Rain enters a cart pusher through the 3 mm joint between its hood and rear housing. Catch it and lead it to two drains, away from the electronics in front.

Heights are from the ground, widths from the centre line. The housing's front wall leans back 12 degrees, and the joint is right in front of it. The hood's underside is level at 568.5 mm out to 265 mm each side, then slopes down to 333 mm at a height of 455 mm. A sponge seal under the hood, 12 mm wide and centred 14 mm ahead of the wall, needs a land 14 mm below the hood. A cover's rear edge needs another 6 mm of support ahead of the seal.

The fenders are at 345 mm. Their drain slots run from 320 mm to the side walls at 330 mm. We make 600 machines a year.

One folded strip can follow the hood all the way round, with no joints to leak. I use 2 mm S235, laser cut with four bends, welded to the housing wall by an unbroken seam and coated with it. Its two feet are welded to the fenders as well, before coating, so that no water creeps inward under them.

The strip stands square on the wall. Since the wall leans back 12 degrees, the strip's top falls 12 degrees toward it, and water runs away from the electronics without an extra fold.

The width is 28 mm. The seal covers 8 to 20 mm from the wall, and the last 6 mm carry the cover.

The top is 514 mm long. From each end a 124 mm run follows the hood's shoulder at an even distance. A last leg then goes down to the fender, with its outer face 320 mm from the centre. That leaves a 10 mm channel beside the side wall, directly over the drain slot.

The model, in FreeCAD:

```python
"""Gutter. A strip that stands square on the housing's front. Origin: the middle of its top, at that wall; y points forward, square to the wall, and z up the wall, so in the machine the model is tipped back 12 degrees."""

from math import atan, cos, degrees, radians, sin, tan
import FreeCAD as App
import Part
from FreeCAD import Vector

T_COVER = 1.5
T_SKID = 2
BEND_R = {T_COVER: 2, T_SKID: 2}
HALF = 335
REAR_Z = 230
LEAN = 12
HOUSING = 60
SHOULDER_Z, TOP_Z, TOP_HALF = 455, 636, 226
FENDER_Z = 345
HOOD_Z = 570
GUTTER_W = 28
GUTTER_GAP = 14
GUTTER_HALF = 320
GUTTER_SEAL_DEPTH = 74
SIN = sin(radians(LEAN))
COS = cos(radians(LEAN))
FACET = degrees(atan((HALF - TOP_HALF) / (TOP_Z - SHOULDER_Z)))  # the shoulders lean in by this
X = Vector(1, 0, 0)


def slope(z, depth=0):
    """How far up the rear face height z lies, at that depth."""
    return (z - REAR_Z - depth * SIN) / COS


def half_at(z):
    """Half the body's width at height z on the shoulders."""
    return HALF - (z - SHOULDER_Z) * tan(radians(FACET))


GUTTER_Z = HOOD_Z - T_COVER - GUTTER_GAP  # under the seal
GUTTER_TOP = Vector(half_at(GUTTER_Z) - (T_COVER + GUTTER_GAP) / cos(radians(FACET)), slope(GUTTER_Z, GUTTER_SEAL_DEPTH), 0)  # its outside corners, seen from behind
GUTTER_KNEE = Vector(GUTTER_HALF, slope(GUTTER_Z - (GUTTER_HALF - GUTTER_TOP.x) / tan(radians(FACET)), GUTTER_SEAL_DEPTH), 0)
GUTTER_FALL = degrees((GUTTER_KNEE - GUTTER_TOP).getAngle(X))


def foot(y):
    """Height of the foot's slanted end at y."""
    return slope(FENDER_Z, HOUSING + y) - GUTTER_TOP.y


def mirrored(points):
    return [Vector(-p.x, p.y, p.z) for p in points]


def bends(shape, corners):
    """The edges that run along y through these corners of the profile."""
    middles = [p + Vector(0, GUTTER_W / 2, 0) for p in corners]
    return [e for e in shape.Edges if any(e.CenterOfMass.distanceToPoint(m) < 0.01 for m in middles)]


t = T_SKID
r = BEND_R[t]
knee_z = GUTTER_KNEE.y - GUTTER_TOP.y
low = foot(GUTTER_W) - 5  # the legs start too long and are trimmed to the slant

# Right half of the profile, from the top down, with sharp corners
outside = [Vector(GUTTER_TOP.x, 0, 0), Vector(GUTTER_HALF, 0, knee_z), Vector(GUTTER_HALF, 0, low)]
inside = [
    Vector(GUTTER_TOP.x - t * tan(radians(GUTTER_FALL) / 2), 0, -t),
    Vector(GUTTER_HALF - t, 0, knee_z - t * tan(radians(90 - GUTTER_FALL) / 2)),
    Vector(GUTTER_HALF - t, 0, low),
]
points = outside + inside[::-1] + mirrored(inside) + mirrored(outside)[::-1]
gutter = Part.Face(Part.makePolygon(points + points[:1])).extrude(Vector(0, GUTTER_W, 0))

# Bends
gutter = gutter.makeFillet(r + t, bends(gutter, outside[:2] + mirrored(outside[:2])))
gutter = gutter.makeFillet(r, bends(gutter, inside[:2] + mirrored(inside[:2])))

# Slanted feet
x, y0, y1 = -GUTTER_HALF - 5, -5, GUTTER_W + 5
waste = Part.makePolygon([
    Vector(x, y0, foot(y0)),
    Vector(x, y1, foot(y1)),
    Vector(x, y1, low - 5),
    Vector(x, y0, low - 5),
    Vector(x, y0, foot(y0)),
])
gutter = gutter.cut(Part.Face(waste).extrude(Vector(-2 * x, 0, 0)))

result = gutter
Part.show(result)
```
